- Head of an electric cylinder: guides the rod, closes the barrel, and can bolt the unit to a press. 20 kN both ways.
- Datum: barrel's end face and axis.
- Barrel: 93 mm square, 80 H8 bore, M10 threads on a 72 mm square, O-ring 83 x 2.
- Tie rods: 3/8-16 UNC on 110 x 80 mm.
- Press: M8 bolts on 140 x 80 mm, flat plate with a 90 mm opening.
- The head must pass between bushes 165 mm apart.
- Rod 50 mm; its bush 58 x 28 mm, greased from the rear at mid-length; wiper 60 x 7 mm outermost.
- Bellows cuff: 68 mm inside, 8.5 mm long.
- Buffer inside the barrel: 71.9 mm across, with a 72.7 mm bead 1.8 mm high at its upper end, which lies 1 mm below the datum.
- Made 300 times a year.

The press's bolt pattern and the cradle set the outline between them: 155 x 95 mm fits between the bushes and still leaves 3 mm of metal outside each 9 mm bolt hole. I mill it from 6061 and anodise it.

The plate is 25 mm thick. The M10 heads sink 11 mm, below the face that meets the press, and 14 mm stays under them. The tie rods screw straight into the plate, so no nuts stand up there.

A 79.9 mm spigot, 6 mm long, centres the head in the barrel. Inside it a 72 mm seat, 5 mm deep, takes the buffer, and a 72.9 mm groove holds its bead.

The bush presses in from below against a shoulder 27 mm up; the wiper goes in from above, with 3 mm of metal between them. A 74 mm boss and a 68 mm neck lift the wiper clear and carry the bellows. An M6 nipple hole in the rear edge leads to the bush.

The model, in CadQuery:

```python
"""Front flange."""

import cadquery as cq

EDGE = 0.5  # lead-in chamfer of seats, spigots and rings
CLEAR = {4: 4.5, 5: 5.5, 6: 6.6, 8: 9, 10: 11}  # clearance holes, ISO 273
HEAD_BORE, HEAD_DEEP = 17.5, 11  # counterbores for M10
BODY_SCREW = 72
O_RING, O_CORD, O_DEEP = 83, 2, 1.6
O_GROOVE_IN, O_GROOVE_OUT = O_RING - 0.4, O_RING + 2 * O_CORD + 1
GREASE_WAY = 5
GREASE_TAP = 8
STOP_D = 72
STOP_SEAT = 5
BEAD_GROOVE = 0.9
BEAD_GROOVE_W = 2
BORE = 80
SPIGOT_D = BORE - 0.1
FLANGE_W, FLANGE_L, FLANGE_T, FLANGE_CORNER = 155, 95, 25, 4
MOUNT_X, TIE_X, TIE_Y = 70, 55, 40
BOSS_D, BOSS_H, NECK_D, NECK_H = 74, 5, 68, 7
SPIGOT_L = 6
BUSH_D = 58
BUSH_L = 28
GLAND_BORE, WIPER_D, WIPER_H = 50.6, 60, 7
GLAND_TOP = FLANGE_T + BOSS_H + NECK_H
FLANGE_NIPPLE_UP = STOP_SEAT - SPIGOT_L + BUSH_L / 2
TIE_D = 9.525


def corners(x, y):
    return [(-x, -y), (x, -y), (x, y), (-x, y)]


BODY_HOLES = corners(BODY_SCREW / 2, BODY_SCREW / 2)
TIE_HOLES = corners(TIE_X, TIE_Y)
MOUNT_HOLES = corners(MOUNT_X, TIE_Y)


def half_section(*points):
    """The sketch of a turned piece in (diameter, z) corners, to be revolved about Z."""
    return cq.Workplane("XZ").polyline([(d / 2, z) for d, z in points]).close()


seat = STOP_SEAT - SPIGOT_L

# plate, spigot, boss and neck
plate = cq.Workplane("XY").rect(FLANGE_W, FLANGE_L).extrude(FLANGE_T).edges("|Z").chamfer(FLANGE_CORNER)
spigot = cq.Workplane("XY").circle(SPIGOT_D / 2).extrude(-SPIGOT_L).faces("<Z").edges().chamfer(2 * EDGE)
boss = cq.Workplane("XY").circle(BOSS_D / 2).extrude(FLANGE_T + BOSS_H)
neck = cq.Workplane("XY").circle(NECK_D / 2).extrude(GLAND_TOP).faces(">Z").edges().chamfer(EDGE)
flange = plate.union(spigot).union(boss).union(neck)

# stop seat with its bead groove, bush seat, gland bore and wiper seat
bore = half_section(
    (0, -SPIGOT_L),
    (STOP_D + 2 * EDGE, -SPIGOT_L),
    (STOP_D, EDGE - SPIGOT_L),
    (STOP_D, seat - BEAD_GROOVE_W),
    (STOP_D + BEAD_GROOVE, seat - BEAD_GROOVE_W),
    (STOP_D + BEAD_GROOVE, seat),
    (BUSH_D + 2 * EDGE, seat),
    (BUSH_D, seat + EDGE),
    (BUSH_D, seat + BUSH_L),
    (GLAND_BORE, seat + BUSH_L),
    (GLAND_BORE, GLAND_TOP - WIPER_H),
    (WIPER_D, GLAND_TOP - WIPER_H),
    (WIPER_D, GLAND_TOP - EDGE),
    (WIPER_D + 2 * EDGE, GLAND_TOP),
    (0, GLAND_TOP),
).revolve(360, (0, 0), (0, 1))
o_groove = cq.Workplane("XY").circle(O_GROOVE_OUT / 2).circle(O_GROOVE_IN / 2).extrude(O_DEEP)
flange = flange.cut(bore).cut(o_groove)

# screw holes, from the top of the plate
flange = (
    flange.copyWorkplane(cq.Workplane("XY", origin=(0, 0, FLANGE_T)))
    .pushPoints(BODY_HOLES)
    .cboreHole(CLEAR[10], HEAD_BORE, HEAD_DEEP)
    .pushPoints(TIE_HOLES)
    .cskHole(TIE_D, TIE_D + 2 * EDGE, 90)
    .pushPoints(MOUNT_HOLES)
    .cskHole(CLEAR[8], CLEAR[8] + 2 * EDGE, 90)
)

# grease nipple, from the back edge into the bush seat
nipple = cq.Workplane("XZ", origin=(0, FLANGE_L / 2, FLANGE_NIPPLE_UP))
flange = flange.cut(nipple.circle(6 / 2).extrude(GREASE_TAP))
flange = flange.cut(nipple.circle(GREASE_WAY / 2).extrude(FLANGE_L / 2))

result = flange
```
